Two small free-running wheels carry the tail of an indoor toy robot; at 100,000 toys that makes 200,000 a year. Each turns on a fixed steel pin of 2 mm diameter, whose axis is 10 mm above the floor, between two plastic cheeks 6.5 mm apart. The box round it is 21 mm long. The toy weighs 380 g and runs at 0.19 m/s, but when 110 N is pressed on its head a wheel may have to take a quarter of that. It must roll easily, as the drive has little force to spare, and it has to follow the toy through turns.

An axis 10 mm up fixes the diameter at 20 mm, which leaves 0.5 mm at each end of the box. The wheel has no tyre: it only follows, and a hard, smooth tread slips sideways more easily in turns.

The hub is 6 mm long and so has 0.5 mm of side play between the cheeks. It stands 0.3 mm proud of the rim on each side. Only this 5 mm hub can rub on a cheek, at a small radius where it brakes least.

The bore is 2.15 mm for a free fit on the pin. A lead-in of 0.3 mm at each end leaves 5.4 mm of it to bear. Under 28 N it bears with 28 / (2 × 5.4) = 2.6 MPa, which is low for ABS.

Rim and web are both 1.6 mm thick, so the wheel cools evenly and stays round. The tread's edges are bevelled by 0.7 mm. The section is the same from both sides, so it can be fitted either way round, and a plain two-plate injection mould makes it.

CAD program (OpenSCAD, mm):

```openscad
// Rear wheel, about its middle. Its axis is z here, but lies level in the toy.

$fn = 96;

THIN_WALL = 1.6;
REAR_WHEEL_D = 20;
REAR_WHEEL_W = 6;
HUB_PROUD = 0.3;
SHAFT_D = 2;
RUN_FIT = 0.15;
RUN_D = SHAFT_D + RUN_FIT;
WHEEL_HUB_R = 2.5;

function wheel_hub_r(bore) = max(WHEEL_HUB_R, bore / 2 + 1.4);

d = REAR_WHEEL_D;
width = REAR_WHEEL_W;
bore = RUN_D;
edge = 0.7;
lead_in = 0.3;

radius = d / 2;
half = width / 2;
rim = width / 2 - HUB_PROUD;
hub = wheel_hub_r(bore);

upper = [
    [bore / 2, half - 0.3],
    [bore / 2 + lead_in, half],
    [hub, half],
    [hub + 0.1, THIN_WALL / 2],
    [radius - THIN_WALL - 0.1, THIN_WALL / 2],
    [radius - THIN_WALL, rim],
    [radius - edge, rim],
    [radius, rim - edge]
];

module disc() {
    rotate_extrude()
        polygon(concat(
            [for (p = upper) [p[0], -p[1]]],
            [for (i = [len(upper) - 1 : -1 : 0]) upper[i]]
        ));
}

disc();
```
